- Fixed housing on the outside of a cabinet door, for a lever that lifts and then turns. 50,000 a year, indoors, visible.
- Datum: turning axis at the door's front face.
- Door: 1 to 2.15 mm thick; cutout 110 x 25 mm, centred 30 mm below.
- Shaft: 11.8 mm journal, O-ring 11.5 x 1.5; a pinion bears 6.8 mm behind.
- Lever: ball head of radius 11, centred 8.4 in front; blade underside 13.4 in front. Its rib, 14.8 wide, reaches 6.5 from the door and must be kept from turning while shut. A round lock boss, radius 9.8, 60 below, and an 11.6 wide block above it, from 33 below, pass through the door. The hinge pin, 4 x 22, lies across the centre of the head and must be barred from sliding out, both with the lever shut and with it turned by 90 degrees.
- Catch on the lever: 15.2 wide, 8.4 at the nose, front face 0.7 behind, tip 72.4 below, retracts 3.7. It needs a hold against 145 N and must snap in by a push.
- Rear cover: M4 screws from behind at 21 above, 21 and 81 below; 7.6 mm locating sockets.
- Foam door seal, 2 wide, 1.5 thick.

The deep pockets, bosses and bearing all open to the front or the back, so this is a zinc die casting, powder coated, 149 x 34 mm and standing 13 mm off the door.

The front stays 0.4 mm below the blade. A 16 mm pocket takes the rib and bars turning; a round well of 12 mm radius lets the head turn once lifted. The step for the catch starts 70 mm below the axis, so the catch reaches 2.4 mm past its edge. Its 70 degree ramp pushes the catch back on shutting.

The back fills the cutout to a depth of only 0.9 mm, so even a 1 mm door is clamped. It is 0.4 mm smaller than the cutout to leave room for coating. Three 7.2 mm pegs round the tapped holes locate the cover.

The shaft's bore is reamed to 12 mm. Behind a 2 mm deep O-ring gland, 4.8 mm of bearing remains. The foam's groove is 1 mm deep, which squeezes the seal by a third.

The model, in FreeCAD:

```python
"""Dish."""

import FreeCAD as App
import Part
from FreeCAD import Vector
from math import atan2, cos, hypot, radians, sin, tan

DRAFT, PLAY, ROOT_FILLET = 2, 0.2, 0.4
COAT_PLAY = 0.4  # at powder-coated faces, which grow by 0.07 each
CUTOUT_L, CUTOUT_W, CUTOUT_Y = 110, 25, -30  # trade cutout for swinghandles, measured after painting
DOOR_MIN = 1
SPIGOT = DOOR_MIN - 0.1  # shorter than any door is thick, so that the cover clamps the door
DISH_W, DISH_H, DISH_TOP, DISH_BOTTOM = 34, 13, 48, -101
FLAT_TOP, FLAT_BOTTOM, END_H = 13, -73, 3.6
SIDE_DRAFT, EDGE_R, END_R, WELL_R = 3, 3.5, 2.2, 12
WALL, RIB_T, TUB_WEB, TUB_Z, FLOOR_Z, WELL_BACK = 2.5, 2, 13, 10.8, 2.5, -1.6
POCKET_W, LOCK_POCKET_R, OPENING_Y, LAND, LEAD_IN = 16, 10.7, -32, 1.7, 0.4
STEP_Y, STEP_Z, STEP_W, STEP_L, STEP_RAMP = -70, -0.3, 9, 4.2, 70  # the step that the catch takes
BEARING_R, BEARING_Z = 8.7, -6.8
CASE_YS, LOW_SCREW_Y, BOSS_R, PEG_R, PEG_Z = (21, -21), -81, 4.4, 3.6, -4
SCREW_YS = (*CASE_YS, LOW_SCREW_Y)
GASKET_W = 2
GASKET_Z = 1
LIP = 0.8
RIM = GASKET_W + PLAY + 2 * LIP
LOCK_Y = -60
SHAFT_BORE = 12
GLAND_W = 1.2
GLAND_H = 2
OVERLAP = 2.4
M4 = 4
M4_CORE = 3.3
RUN_OUT = 1.2
DISH_TAP = 11.2

FIT_W, FIT_L = CUTOUT_W - COAT_PLAY, CUTOUT_L - COAT_PLAY
SPREAD = TUB_Z * tan(radians(SIDE_DRAFT))
POCKET_END = STEP_Y - OVERLAP - 1.4
OPENING_END = STEP_Y - OVERLAP - 0.8
UP = Vector(0, 0, 1)


def disc(radius, start, end, y=0, draft=DRAFT):
    """A round block on the centre line from Z = start to Z = end, narrowing by the draft."""
    height = abs(end - start)
    cone = Part.makeCone(
        radius,
        radius - height * tan(radians(draft)),
        height,
        Vector(0, y, start),
        Vector(0, 0, end - start),
    )
    # the seam lies on the centre line, where the bands swallow it
    return cone.rotated(Vector(0, y, 0), UP, 90)


def rounded_rectangle(width, length, radius, y, z):
    """The outline of a rounded rectangle on the centre line."""
    dx, dy = width / 2 - radius, length / 2 - radius
    arcs = [
        Part.makeCircle(radius, Vector(i * dx, y + j * dy, z), UP, angle, angle + 90)
        for i, j, angle in ((1, 1, 0), (-1, 1, 90), (-1, -1, 180), (1, -1, 270))
    ]
    edges = []
    for arc, following in zip(arcs, arcs[1:] + arcs[:1]):
        edges += [arc, Part.makeLine(arc.Vertexes[-1].Point, following.Vertexes[0].Point)]
    return Part.Wire(edges)


def band(width, y0, y1, start, end, radius=0.8, draft=DRAFT):
    """A rounded rectangle on the centre line from Z = start to Z = end, narrowing by the draft."""
    length, y = abs(y1 - y0), (y0 + y1) / 2
    inset = abs(end - start) * tan(radians(draft))
    outlines = [
        rounded_rectangle(width, length, radius, y, start),
        rounded_rectangle(width - 2 * inset, length - 2 * inset, radius - inset, y, end),
    ]
    return Part.makeLoft(outlines, True, True)


def polygon(points):
    """A flat face from its corners."""
    return Part.Face(Part.makePolygon([*points, points[0]]))


def turned(*profile):
    """A solid round Z from its (radius, z) outline."""
    return polygon([Vector(r, 0, z) for r, z in profile]).revolve(Vector(0, 0, 0), UP, 360)


def tapped_hole(depth):
    """A blind M4 hole along +Z, with its run-out and drill point."""
    drilled = depth + RUN_OUT
    return turned((0, 0), (M4 / 2, 0), (M4 / 2, depth), (M4_CORE / 2, depth), (M4_CORE / 2, drilled), (0, drilled + 0.3 * M4_CORE))


def dish_form(roof=0, rim=0):
    """The outside of the dish, or with the thickness of roof and rim the room in it."""
    lean, under, reach = tan(radians(SIDE_DRAFT)), 8, 20

    def at(y, z):
        return Vector(-DISH_W, y, z)

    def arc_middle(flat, end, way):
        """The middle of the arc that leaves the flat at a tangent."""
        run, drop = abs(end - flat), DISH_H - END_H
        half = atan2(drop, run)  # half the angle of the arc
        arc_r = hypot(run, drop) / (2 * sin(half))
        return at(flat + way * arc_r * sin(half), DISH_H - arc_r * (1 - cos(half)))

    top, bottom = at(DISH_TOP - lean * END_H, END_H), at(DISH_BOTTOM + lean * END_H, END_H)
    flat_top, flat_bottom = at(FLAT_TOP, DISH_H), at(FLAT_BOTTOM, DISH_H)
    base = Part.makePolygon([top, at(DISH_TOP + lean * under, -under), at(DISH_BOTTOM - lean * under, -under), bottom])
    profile = Part.Face(Part.Wire([
        *base.Edges,
        Part.Arc(bottom, arc_middle(FLAT_BOTTOM, bottom.y, -1), flat_bottom).toShape(),
        Part.makeLine(flat_bottom, flat_top),
        Part.Arc(flat_top, arc_middle(FLAT_TOP, top.y, 1), top).toShape(),
    ]))
    if roof:
        profile = profile.makeOffset2D(-roof)
    form = profile.extrude(Vector(2 * DISH_W, 0, 0))

    side = DISH_W / 2 - rim
    sides = polygon([
        Vector(-side - lean * reach, 200, -reach),
        Vector(side + lean * reach, 200, -reach),
        Vector(side - lean * reach, 200, reach),
        Vector(-side + lean * reach, 200, reach),
    ]).extrude(Vector(0, -400, 0))
    form = form.common(sides)
    if rim:
        low, high = DISH_BOTTOM + rim, DISH_TOP - rim
        ends = polygon([
            Vector(-50, low - lean * reach, -reach),
            Vector(-50, high + lean * reach, -reach),
            Vector(-50, high - lean * reach, reach),
            Vector(-50, low + lean * reach, reach),
        ]).extrude(Vector(100, 0, 0))
        form = form.common(ends)

    long_edges = [
        edge
        for edge in form.Edges
        if edge.BoundBox.YLength > 1 and all(abs(v.Z - (DISH_H - roof)) < 0.01 for v in edge.Vertexes)
    ]
    form = form.makeFillet(EDGE_R - roof, long_edges)
    faces = sorted(form.Faces, key=lambda face: face.CenterOfMass.y)
    end_edges = [
        edge
        for face in (faces[0], faces[-1])
        for edge in face.Edges
        if edge.CenterOfMass.z > roof - under + 0.1
    ]
    form = form.makeFillet(max(END_R - roof, 0.5), end_edges)
    return form.cut(Part.makeBox(100, 400, reach, Vector(-50, -200, -reach)))


def tub_outline(inset=0):
    """The tub round the lever, with webs to the rim; the ends of webs and ribs are buried in the rim."""

    def bar(width, length, y):
        return Part.makeBox(width, length, 1, Vector(-width / 2, y - length / 2, 0))

    length = LAND + SPREAD - POCKET_END - inset
    block = bar(POCKET_W + 2 * (LAND + SPREAD - inset), length, -length / 2)
    parts = []
    for y in (0, LOCK_Y):
        parts.append(Part.makeCylinder(FIT_W / 2 + SPREAD + 0.1 - inset, 1, Vector(0, y, 0)))
        parts.append(bar(DISH_W - 2 * RIM + 3, TUB_WEB - 2 * inset, y))

    # cross ribs astride the ends of the cutout, and the outer screw bosses
    for way in (1, -1):
        parts.append(bar(DISH_W - 2 * RIM + 2, 2 * RIB_T - 2 * inset, CUTOUT_Y + way * (FIT_L - 1) / 2))
    parts.append(bar(2 * RIB_T - 0.4 - 2 * inset, CUTOUT_L, CUTOUT_Y))
    centre = Vector(0, SCREW_YS[0], 0)
    parts.append(Part.makeCylinder(BOSS_R + PLAY - inset, 1, centre).rotated(centre, UP, 90))
    parts.append(bar(2 * BOSS_R - 2 * inset, 3 * BOSS_R - 2 * inset, LOW_SCREW_Y + 2))
    block = block.multiFuse(parts).removeSplitter()

    def is_end(point):
        """Whether this is a corner at the lower end of the tub."""
        return 9 < abs(point.x) < 11 and -77 < point.y < -75

    for at_end, radius in ((False, 0.8 + inset), (True, 0.8 - inset)):
        corners = [
            edge
            for edge in block.Edges
            if edge.BoundBox.ZLength > 0.5
            and abs(edge.CenterOfMass.x) < 13
            and is_end(edge.CenterOfMass) == at_end
        ]
        block = block.makeFillet(radius, corners)
    return min(block.Faces, key=lambda face: face.CenterOfMass.z).OuterWire


def cast_dish():
    gland = (SHAFT_BORE - PLAY) / 2 + GLAND_W
    room = dish_form(WALL, RIM)
    tub = Part.makeLoft([tub_outline(SPREAD), tub_outline().translated(Vector(0, 0, TUB_Z))], True, True)
    skins = [room.Shells[0], tub.Shells[0]]

    def is_root(edge):
        """Whether the tub meets the walls or the roof of the room at this edge."""
        middle = edge.valueAt((edge.FirstParameter + edge.LastParameter) / 2)
        if middle.z < 0.1:
            return False
        point = Part.Vertex(middle)
        return all(skin.distToShape(point)[0] < 0.01 for skin in skins)

    dish = dish_form().cut(room).fuse(tub).removeSplitter()
    dish = dish.makeFillet(ROOT_FILLET, [edge for edge in dish.Edges if is_root(edge)])

    # its back, and two lugs that fill the ends of the 110 x 25 cutout
    back = [
        disc(FIT_W / 2, 0, -SPIGOT),
        band(POCKET_W - 0.3 + 2 * LAND, 0, OPENING_END - LAND, 0, -SPIGOT, 0.8 + LAND),
        disc(LOCK_POCKET_R - 0.1 + LAND, 0, -SPIGOT, LOCK_Y),
    ]
    for way in (1, -1):
        y = CUTOUT_Y + way * (FIT_L - LAND) / 2
        back.append(band(FIT_W, y - LAND / 2, y + LAND / 2, 0, -SPIGOT, 0.5))
    dish = dish.multiFuse(back).removeSplitter()

    # pegs round the screws, which locate the cover
    for y in SCREW_YS:
        dish = dish.fuse(disc(PEG_R, 0, PEG_Z, y, 1))

    # floor of the well and bearing boss
    bearing = disc(WELL_R - 0.5, -SPIGOT, WELL_BACK).fuse(disc(BEARING_R, WELL_BACK, BEARING_Z))
    root = [
        edge
        for edge in bearing.Edges
        if isinstance(edge.Curve, Part.Circle) and abs(edge.Curve.Radius - BEARING_R) < 0.01
    ]
    dish = dish.fuse(bearing.makeFillet(ROOT_FILLET, root)).removeSplitter()

    # groove for the gasket; its inner lip bears on the door opposite the cover
    inner = LIP + PLAY + GASKET_W
    groove = band(DISH_W - 2 * LIP, DISH_BOTTOM + LIP, DISH_TOP - LIP, 0, GASKET_Z, END_R + PLAY / 2).cut(
        band(DISH_W - 2 * inner, DISH_BOTTOM + inner, DISH_TOP - inner, 0, GASKET_Z, 0.8 - PLAY / 2, -DRAFT)
    )
    dish = dish.cut(groove)

    # well for the lever's head
    dish = dish.cut(disc(WELL_R, DISH_H, 0, draft=SIDE_DRAFT))

    # pocket for its rib
    pocket = band(POCKET_W, 0, OPENING_Y - 3, DISH_H, FLOOR_Z, 2)
    floor = min(pocket.Faces, key=lambda face: face.CenterOfMass.z)
    dish = dish.cut(pocket.makeFillet(ROOT_FILLET, floor.Edges))

    # middle screw boss, with a fin that bars the hinge pin when the lever is turned
    boss = disc(BOSS_R, FLOOR_Z, TUB_Z, SCREW_YS[1]).fuse(band(BOSS_R, -WELL_R, SCREW_YS[1], FLOOR_Z, TUB_Z))
    dish = dish.fuse(boss.removeSplitter()).removeSplitter()

    # pocket for the lock
    dish = dish.cut(
        band(POCKET_W, OPENING_Y + 0.5, POCKET_END, DISH_H, 0, 1.2)
        .fuse(disc(LOCK_POCKET_R, DISH_H, 0, LOCK_Y))
        .removeSplitter()
    )

    # lead-in at the mouth of both pockets
    dish = dish.cut(
        band(POCKET_W + 2 * LEAD_IN, 0, POCKET_END - LEAD_IN, DISH_H, TUB_Z, 1.2 + LEAD_IN, 20)
        .fuse(disc(LOCK_POCKET_R + LEAD_IN, DISH_H, TUB_Z, LOCK_Y, 20))
        .removeSplitter()
    )

    # opening for the lock
    dish = dish.cut(
        band(POCKET_W - 0.3, OPENING_Y, OPENING_END, -SPIGOT, 0)
        .fuse(disc(LOCK_POCKET_R - 0.1, -SPIGOT, 0, LOCK_Y))
        .removeSplitter()
    )

    # step with a steep ramp, which the catch passes dry, and a lead-in under it; water drains past its sides
    step = polygon([
        Vector(-STEP_W / 2, STEP_Y, 0),
        Vector(-STEP_W / 2, STEP_Y - STEP_L, STEP_L * tan(radians(STEP_RAMP))),
        Vector(-STEP_W / 2, STEP_Y - STEP_L, STEP_Z),
        Vector(-STEP_W / 2, STEP_Y + 2 * STEP_Z, STEP_Z),
    ]).extrude(Vector(STEP_W, 0, 0))
    dish = dish.fuse(step).removeSplitter()

    # O-ring's gland
    return dish.cut(turned((0, 0), (0, -GLAND_H), (gland - 0.04, -GLAND_H), (gland + 0.02, -0.5), (gland + 0.3, 0)))


dish = cast_dish().cut(Part.makeCylinder(SHAFT_BORE / 2, -2 * BEARING_Z, Vector(0, 0, BEARING_Z)))
for y in SCREW_YS:
    dish = dish.cut(tapped_hole(DISH_TAP).translated(Vector(0, y, PEG_Z)))

result = dish
Part.show(result)
```
